Two reactive vapours, trimethylaluminium and water, are let into a nitrogen stream by this part. It works at 180 °C under vacuum, and no pocket may hold one vapour until the other arrives.

Datum: middle of the face toward the wall; x away from it, y along, z up. Sources enter at x 0, y ±46.5 on necks of 8.9 mm, bore 4.6. Nitrogen comes up a 6.35 × 0.9 tube at x 8.2, y 0, z −16. The mixture leaves at x 30, y 0, z −7 on another 8.9 mm neck.

Opposite each source sits a valve: a 22.8 mm diaphragm sealed on a 20 to 21 mm circle at x 21, under an M24 × 1 nut. It closes on a PFA ring, 5.8 × 9.2 mm and 3 high, which must not lift or spread. Two M4 screws at y ±25 hold the part to the wall; a heater lies on top at z 16, with M4 at x 23, y ±22. Forty a year.

Nitrogen has to cross both valve cavities even when the valves are shut, so I put both seats in one block of 316L, 126 × 32 × 30 mm, milled from bar.

Two 5 mm galleries run lengthwise, one above the source bores and one below. They are 112 mm deep, 22 diameters, which calls for gun drilling from one end. Ways of 3.5 mm join them to each cavity at opposite sides. They fit into the ring between the 10.4 mm seat collar and the 19 mm cavity wall, so the gas must pass round the seat.

The PFA ring sits in a groove between two thin lips, and the outer lip is staked over its shoulder to hold it hot or cold. The program draws that lip as staked, with a mouth of 8.4 mm. It is milled upright, with lean = 0, so that the 9.2 mm ring can go in.

Each tube gets a shallow socket with a groove round it, so that only a thin lip has to melt with it. The block is electropolished while the galleries are open. Past the rear valve each runs on 13 mm to its welded plug, a pocket that purging must clear.

CAD program (build123d, mm):

```python
"""Manifold. The carrier rises into the supply gallery, sweeps both valve cavities and leaves by the return gallery.
Each source opens through the middle of its seat. Origin: the middle of the face toward the wall."""

from collections import namedtuple
from math import radians, tan
from build123d import *

X, Y, Z = Vector(1, 0, 0), Vector(0, 1, 0), Vector(0, 0, 1)
CUT = Mode.SUBTRACT
PITCH = {2.5: 0.45, 3: 0.5, 4: 0.7, 5: 0.8, 6: 1, 8: 1.25}
FINE_PITCH = 1
DRILL_POINT = 118
SHEET = 1.5
SEAL_BORE = 4.6
SEAL_NECK = 8.9
TUBE = 6.35
WeldSocket = namedtuple("WeldSocket", "bore lip groove")
WELD_SOCKET, NECK_SOCKET, RISER_SOCKET = 1.5, WeldSocket(SEAL_NECK + 0.1, 12, 22), WeldSocket(TUBE + 0.15, 9, 19)
PORT_PITCH = 93
MOUNT_PITCH = 50
MANIFOLD = (30, 126, 32)
GALLERY, GALLERY_OFF, SUPPLY_X, RETURN_X, PLUG = 5, 7, 8.2, 14, (7, 1.5)
GALLERIES, GALLERY_LONG = [(SUPPLY_X, GALLERY_OFF), (RETURN_X, -GALLERY_OFF)], (MANIFOLD[1] + PORT_PITCH) / 2 + 2.5
CROSS_WAY = 3.5
HEATER_SCREWS = [(23, -22), (23, 22)]
Groove = namedtuple("Groove", "inner outer deep")
SEAT_X, SEAT, CAVITY, SEAT_COLLAR, SEAT_PROUD = 21, Groove(5.8, 9.2, 3), (19, 2), 10.4, 0.3
STAKE_IN = 0.4
STAKE_ROOT = 1.2
BONNET_THREAD = 24


def on(point, way, across=None):
    """A place whose z points along way."""
    across = across or (Y if abs(way.X) > 0.9 else X)
    return Plane(point, across - way * across.dot(way), way).location


def at_x(x, places):
    return [Vector(x, y, z) for y, z in places]


def at_z(z, places):
    return [Vector(x, y, z) for x, y in places]


def outline(*points):
    """A polygon; a third number rounds that corner."""
    with BuildSketch() as sketch:
        Polygon(*[p[:2] for p in points], align=None)
        for u, v, radius in (p for p in points if len(p) == 3):
            fillet(sketch.vertices().sort_by_distance((u, v, 0))[0], radius)
    return sketch.sketch


def oblong(wide, high, radius=0, centre=(0, 0)):
    with BuildSketch() as sketch:
        with Locations(centre):
            RectangleRounded(wide, high, radius) if radius else Rectangle(wide, high)
    return sketch.sketch


def pad(sketch, start, end, plane=Plane.XY, mode=Mode.ADD):
    """Extrudes a sketch between two heights over a plane."""
    extrude(plane.offset(start) * sketch, end - start, dir=plane.z_dir, mode=mode)


def turned(*profile, mode=Mode.ADD):
    """Revolves a profile of (diameter, z) about z."""
    revolve(Plane.XZ * outline(*[(d / 2, *rest) for d, *rest in profile]), Axis.Z, mode=mode)


def rod(points, way, d, length, mode=Mode.ADD):
    with Locations(*[on(p, way) for p in points]):
        Cylinder(d / 2, length, align=(Align.CENTER, Align.CENTER, Align.MIN), mode=mode)


def drill(points, way, d, depth=SHEET):
    rod(points, way, d, depth, CUT)


def blind(points, way, d, depth):
    """Holes that end in the drill's point."""
    drill(points, way, d, depth)
    with Locations(*[on(Vector(p) + way * depth, way) for p in points]):
        Cone(d / 2, 0, d / 2 / tan(radians(DRILL_POINT / 2)), align=(Align.CENTER, Align.CENTER, Align.MIN), mode=CUT)


def tap(points, way, size, depth):
    """Blind tapped holes, drilled three pitches deeper."""
    drill(points, way, size, depth)
    blind(points, way, size - PITCH[size], depth + 3 * PITCH[size])


def weld_socket(points, way, size=NECK_SOCKET):
    """Takes a gland's neck or a tube; the groove round it leaves a lip about as thin as their wall."""
    drill(points, way, size.groove, WELD_SOCKET)
    rod(points, way, size.lip, WELD_SOCKET)
    drill(points, way, size.bore, WELD_SOCKET)


def seat_holder(lean):
    """Two thin lips with the seat's groove between them; staking leans the outer one over the seat's shoulder."""
    inner, outer, deep = SEAT
    with BuildPart() as holder:
        turned((0, -deep - 1), (SEAT_COLLAR, -deep - 1), (SEAT_COLLAR, -STAKE_ROOT), (SEAT_COLLAR - 2 * lean, -SEAT_PROUD),
               (outer - 2 * lean, -SEAT_PROUD), (outer, -STAKE_ROOT), (outer, -deep), (inner, -deep), (inner, -SEAT_PROUD), (0, -SEAT_PROUD))
    return holder.part


lean = STAKE_IN

deep, long, high = MANIFOLD
valves = [(side * PORT_PITCH / 2, 0) for side in (-1, 1)]
inlet, outlet, holder = (SUPPLY_X, 0, -high / 2), (deep, 0, -GALLERY_OFF), seat_holder(lean)
with BuildPart() as manifold:
    pad(oblong(long, high, 2), 0, deep, Plane.YZ)
    weld_socket(at_x(0, valves), X)
    weld_socket([inlet], Z, RISER_SOCKET)
    weld_socket([outlet], -X)
    # Valve pockets
    drill(at_x(deep, valves), -X, BONNET_THREAD, deep - SEAT_X - 1.5 * FINE_PITCH)
    drill(at_x(deep, valves), -X, BONNET_THREAD - FINE_PITCH, deep - SEAT_X)
    drill(at_x(SEAT_X, valves), -X, *CAVITY)
    drill(at_x(SEAT_X, valves), -X, SEAT.outer, SEAT.deep)
    with Locations(*[on(p, X) for p in at_x(SEAT_X, valves)]):
        add(holder)
    drill(at_x(0, valves), X, SEAL_BORE, deep)
    # Galleries, plugged at the rear, and their ways into the cavities
    for x, z in GALLERIES:
        drill([(x, long / 2, z)], -Y, GALLERY, GALLERY_LONG)
        drill([(x, long / 2, z)], -Y, *PLUG)
        blind([(SEAT_X, y, z) for y, _ in valves], -X, CROSS_WAY, SEAT_X - x)
    blind([inlet], Z, CROSS_WAY, high / 2 + GALLERY_OFF)
    blind([outlet], -X, CROSS_WAY, deep - RETURN_X)
    tap([(0, side * MOUNT_PITCH / 2, 0) for side in (-1, 1)], X, 4, 8)
    tap(at_z(high / 2, HEATER_SCREWS), -Z, 4, 8)

result = manifold.part
```
